The part closes a centrifuge tube in which a filter insert hangs by its flange. Heights are from the tube's rim.

- Neck: one-start round thread, 19 x 2.5 mm, two turns, between −7 and −0.75; plain 16.9 mm below it.
- Insert flange: 17.2 mm across, top face at +3. An air hole in that face reaches 7.8 mm from the axis. Air must pass from it to the insert's 13 mm mouth while the closure is shut, yet not escape outside.
- With the insert taken out, the same closure must seal on the bare rim, 15.8 to 16.9 mm across.
- Neighbouring tubes stand 24 mm apart. Nothing may rise above +7.5, where the rotor bucket's lid is.
- Turned by gloved fingers, with about 300 N mm at the end of closing.
- Water, buffers, brief 70% ethanol; 0 to 50 °C.
- Yearly need: 500,000.

Two sealing faces at different heights decide the inside. One bead, 16.35 mm in diameter and 0.3 mm wide at its tip, lies outside the air hole and over the middle of the rim. On the flange it bites 0.04 mm and holds the ceiling 0.3 mm clear, which is the air's way to the mouth. With the insert gone, the cap screws 3 mm further and the bead lands on the rim. For that travel the thread's bore runs right up to the ceiling, which also lets the moulding core unscrew.

I choose HDPE, injection moulded: it stands ethanol and is soft enough for the bead to follow the flange.

The outside is 22.5 mm, leaving 1.5 mm between neighbours, and 12 mm high, with its top at +4.5. Sixty flutes, 0.3 mm deep, give gloves a grip. They follow the 1 degree draft and stop above a plain band at the mouth.

The part in build123d (millimetres):

```python
"""Cap, mouth down, built with z = 0 at its mouth: 7.5 mm below the tube's rim when shut on the insert.

LENGTH, RIM_Z, TOP_Z, THREAD_TOP, THREAD_Z and CAP_Z are heights from the tube's tip.
"""

from math import radians, tan
from build123d import *

LENGTH = 122
CORNER_R = 0.4  # inside corners of the mouldings
BITE = 0.04  # squeeze of the cap's bead
TUBE_D = 16.9
RIM_Z, MOUTH_D = 117.5, 14.8
LEAD_W = 0.5
THREAD_D, PITCH, TURNS = 19, 2.5, 2
LIP_H = 0.75  # plain neck above the thread
THREAD_TOP = RIM_Z - LIP_H
THREAD_Z = THREAD_TOP - (TURNS + 0.5) * PITCH  # the ridge itself is half a pitch wide
CAP_D, CAP_H, CAP_DRAFT, CAP_EDGE_R = 22.5, 12, 1, 0.8
CAP_Z = LENGTH - CAP_H
RIBS, FLUTE_W, FLUTE_DEPTH, BAND_H = 60, 0.7, 0.3, 0.7
CAP_TOP, CAP_MOUTH_D = 1.2, 20
CAP_THREAD_Z = THREAD_Z - CAP_Z  # from here the thread runs up to the ceiling, so its core unscrews
BEAD_D = (MOUTH_D + TUBE_D) / 2 + LEAD_W  # over the middle of the tube's rim
BEAD_W, BEAD_TIP = 0.7, 0.3  # sealing bead
FLANGE_T = 3
TOP_Z = RIM_Z + FLANGE_T
ON_FLOOR = (Align.CENTER, Align.CENTER, Align.MIN)


def slope(degrees):
    return tan(radians(degrees))


ceiling, bead_z = CAP_H - CAP_TOP, TOP_Z - BITE - CAP_Z
outer_corner, inner_corner = (CAP_D / 2 - CAP_H * slope(CAP_DRAFT), CAP_H), (THREAD_D / 2, ceiling)
bead = [((BEAD_D - BEAD_W) / 2, ceiling), ((BEAD_D - BEAD_TIP) / 2, bead_z),
        ((BEAD_D + BEAD_TIP) / 2, bead_z), ((BEAD_D + BEAD_W) / 2, ceiling)]
with BuildPart() as cap:
    with BuildSketch(Plane.XZ) as section:
        Polygon((CAP_MOUTH_D / 2, 0), (CAP_D / 2, 0), outer_corner, (0, CAP_H), (0, ceiling), *bead,
                inner_corner, (THREAD_D / 2, CAP_THREAD_Z), align=None)
        for corner, radius in ((outer_corner, CAP_EDGE_R), (inner_corner, CORNER_R)):
            fillet(section.vertices().sort_by_distance(corner)[0], radius)
    revolve(axis=Axis.Z)
    # Grip: round flutes between the ribs, above a plain band
    with PolarLocations(CAP_D / 2 - FLUTE_DEPTH + FLUTE_W / 2, RIBS):
        with Locations(Pos(0, 0, BAND_H) * Rot(0, -CAP_DRAFT, 0)):
            Cylinder(FLUTE_W / 2, CAP_H, align=ON_FLOOR, mode=Mode.SUBTRACT)

result = cap.part
```
